The front of a cabinet's plinth shows a bare cross beam and the cut ends of two side channels. We want a removable cover over them, one per cabinet, 300 a year.

Take x from the cabinet's middle, z from the concrete pad, and y = 0 at the front of the beam, which is also where the side channels end. The plinth spans x = -750 to 750. The cabinet's shell begins at z = 85. The cover may stand up to 4 mm forward of the beam.

The beam has six M8 threads, at x = -610, 0 and 610, each at z = 15 and 60. Button-head screws, 14 mm over the head, go into them from the front. The cover carries no load beyond a kick, and sees rain and wet leaves.

With no load and a beam behind most of it, a flat plate is enough. I cut it by laser from 2 mm galvanised DX51D, 1,500 x 84 mm, with no bends, so there is nothing to set up on the brake.

It stands on the pad and ends 1 mm below the shell, so it can be put on and taken off with the shell in place. The six holes are 9 mm for M8 screws. That gives 0.5 mm all round for the scatter of a welded plinth, and a 14 mm head still bears on a 2.5 mm ring.

The edges are brushed round, because the plate is too long to tumble, and powder covers zinc and cut edges.

CAD program (CadQuery, mm):

```python
"""Plinth fascia. Here y = 0 is its own front face; its back, at y = 2, lies on the beam."""

import cadquery as cq

WIDTH = 1500
SHEET = 2
PLINTH_H = 85
FASCIA_SCREWS = [(x, z) for x in (-610, 0, 610) for z in (15, 60)]

result = (
    cq.Workplane("XY")
    .box(WIDTH, SHEET, PLINTH_H - 1, centered=(True, False, False))
    .cut(cq.Workplane("XZ").pushPoints(FASCIA_SCREWS).circle(9 / 2).extrude(-SHEET))
)
```
